Three ball-screw axes in a packing machine are driven directly by servo motors. This part holds the motor in line with the screw.

- Motor: 60 mm square flange, 50 mm pilot, four M4 screws on a 49.5 mm square. Peak torque 3.8 N·m.
- Screw axis: 32 mm above the base plate.
- Base plate: two M5 threads 70 mm apart across the axis, and two 4 mm dowels 34 mm apart, standing 6 mm proud on the same line.
- The other blocks on the axis are held by M5 × 45 screws that grip 38 mm; use the same.
- A table passes 68 mm above the base. Dowels for a rail come within 48.5 mm of the axis on one side.
- The motor must come off and go back without realignment.
- 36 a year.

Alignment decides this part, so the pilot bore and the dowel holes matter most. It is milled from a 6061 block, 84 wide, 64 high and 14 mm thick. The 50 mm seat is bored in the first set-up, 32 mm above the foot, and the two 4.02 mm dowel holes are reamed 8 mm deep in a jig. The mount then goes back to the same place on its pins.

The top stays 4 mm under the passing table, and the sides 6.5 mm inside the rail's dowels. The M5 screws stand at ±35 mm, just outside the 60 mm motor flange. Their counterbores go down 26 mm, which leaves the 38 mm grip of the common screw and hides the heads from the table.

Each 9.5 mm counterbore leaves 2.25 mm of wall in the 14 mm thickness. That is enough, as the load runs down the solid foot below it. The motor's four M4 threads go right through.

CAD program (build123d, mm):

```python
"""Motor mount."""

from build123d import *

CLEAR = {3: 3.4, 4: 4.5, 5: 5.5, 6: 6.6, 8: 9}
SINK = {3: 6.5, 4: 7.8, 5: 9.5, 6: 11, 8: 14}
LEAD_IN = 0.5
DOWEL_FREE = 4.02
DOWEL_DEPTH = 8
UP = (0, 0, 1)
DOWN = (0, 0, -1)
LEFT = (-1, 0, 0)
RIGHT = (1, 0, 0)
BACK = (0, 1, 0)
CUT = Mode.SUBTRACT


def pm(a, middle=0):
    return (middle - a, middle + a)


def grid(xs, ys, zs=0):
    xs, ys, zs = (v if isinstance(v, (tuple, list, range)) else (v,) for v in (xs, ys, zs))
    return [(x, y, z) for x in xs for y in ys for z in zs]


def shift(points, x=0, y=0, z=0):
    return [(p[0] + x, p[1] + y, p[2] + z) for p in points]


def moved(at, points):
    return [tuple((at * Pos(p)).position) for p in points]


def facing(point, way, across=None):
    """A place at the point whose z axis points that way."""
    return Plane(point, x_dir=across or (BACK if abs(way[0]) > 0.9 else RIGHT if abs(way[0]) < 1e-6 else UP), z_dir=way).location


def prism(corners, start, end, plane=Plane.XY, mode=Mode.ADD):
    """An outline drawn on the plane and extruded; a corner (u, v, r) is rounded."""
    with BuildSketch(plane.offset(start)) as outline:
        Polygon(*[p[:2] for p in corners], align=None)
        for u, v, r in (p for p in corners if len(p) == 3):
            fillet(outline.vertices().sort_by_distance((u, v, 0))[0], r)
    extrude(outline.sketch, amount=end - start, dir=plane.z_dir, mode=mode)


def slab(us, vs, start, end, plane, c=1):
    """A rectangle with bevelled corners, drawn on the plane and extruded."""
    (u0, u1), (v0, v1) = us, vs
    prism([(u0 + c, v0), (u1 - c, v0), (u1, v0 + c), (u1, v1 - c), (u1 - c, v1), (u0 + c, v1), (u0, v1 - c), (u0, v0 + c)], start, end, plane)


def drill(points, way, d, depth):
    """Holes into the face that looks that way."""
    with Locations(*[facing(p, way) for p in points]):
        Cylinder(d / 2, depth, align=(Align.CENTER, Align.CENTER, Align.MAX), mode=CUT)


def seat(point, way, d, depth):
    """A bore that locates a bearing, bush or pilot, with a lead-in chamfer."""
    drill([point], way, d, depth)
    with Locations(facing(point, way)):
        Cone(d / 2, d / 2 + LEAD_IN, LEAD_IN, align=(Align.CENTER, Align.CENTER, Align.MAX), mode=CUT)


def clear(points, way, m, depth, sink=0):
    drill(points, way, CLEAR[m], depth)
    if sink:
        drill(points, way, SINK[m], sink)


AXIS_H = 32
MOUNT_T = 14
MOTOR_MOUNT_BOLTS = grid(MOUNT_T / 2, pm(35))
MOTOR_MOUNT_PINS = grid(MOUNT_T / 2, pm(17))
MOTORS = {"Lift servo": (60, 135, 50, 49.5, 4, 14, 30, 7), "Servo 200": (60, 80, 50, 49.5, 4, 14, 30, 7), "Head servo": (40, 112, 30, 32.5, 4, 8, 25, 5),
          "Stack stepper": (57, 60, 38.1, 47.1, 4, 8, 24, 5), "Shuttle stepper": (86, 80, 73, 69.6, 5, 14, 32, 10)}


def motor_holes(name, z=0):
    holes = grid(pm(MOTORS[name][3] / 2), pm(MOTORS[name][3] / 2), z)
    return holes[::3] if name == "Head servo" else holes


with BuildPart() as part:
    slab(pm(42), (0, 64), 0, MOUNT_T, Plane.YZ, 0.5)
    seat((0, 0, AXIS_H), LEFT, MOTORS["Servo 200"][2], MOUNT_T)
    drill(moved(facing((0, 0, AXIS_H), RIGHT), motor_holes("Servo 200")), LEFT, 4, MOUNT_T)
    clear(shift(MOTOR_MOUNT_BOLTS, z=64), UP, 5, 64, 26)
    drill(MOTOR_MOUNT_PINS, DOWN, DOWEL_FREE, DOWEL_DEPTH)

result = part.part
```
